The rear opening of a robot's base is closed by a steel connector plate. Dust and splashes must stay out (IP54), while the plate seats metal to metal so that it is earthed and its screws stay tight.

Datum: centre of the opening.

- Opening: 122 × 142 mm, corner radius 11 mm.
- A step round it is 4.5 mm wide and 1.4 mm deep, open toward the opening. Its outer corners have 15.5 mm radius.
- The plate covers the step and is held by eight M4 screws outside it, at most 79 mm apart.
- The plate is removed for service with the opening standing upright; the seal must not fall out.
- It must not narrow the opening, through which cables are drawn.
- 400 a year.

Metal contact fixes the gap at 1.4 mm, so the seal only has to be thicker than that by the right amount. A 2 mm sheet is squeezed by 0.6 mm, or 30%. Closed-cell foam suits this: it needs little force, so the plate stays flat between its screws, and it does not soak up water.

The frame's inner edge follows the opening, 122 × 142 mm with 11 mm corners, and leaves it clear. The frame is 4.2 mm wide, 0.3 mm less than the step, so it drops in without bunching at the outer wall.

Self-adhesive sheet keeps it in place while the plate is off. At 400 a year laser cutting needs no tool, and one closed frame has no joint that could leak.

The model, in CadQuery:

```python
"""Plate gasket."""

import cadquery as cq

GASKET_T = 2
GASKET_W = 4.5

WINDOW_X, WINDOW_Y, WINDOW_R = 122, 142, 11

by = GASKET_W - 0.3

window = (
    cq.Workplane("XY")
    .rect(WINDOW_X, WINDOW_Y)
    .extrude(GASKET_T)
    .edges("|Z")
    .fillet(WINDOW_R)
)

result = (
    cq.Workplane("XY")
    .rect(WINDOW_X + 2 * by, WINDOW_Y + 2 * by)
    .extrude(GASKET_T)
    .edges("|Z")
    .fillet(WINDOW_R + by)
    .cut(window)
)
```
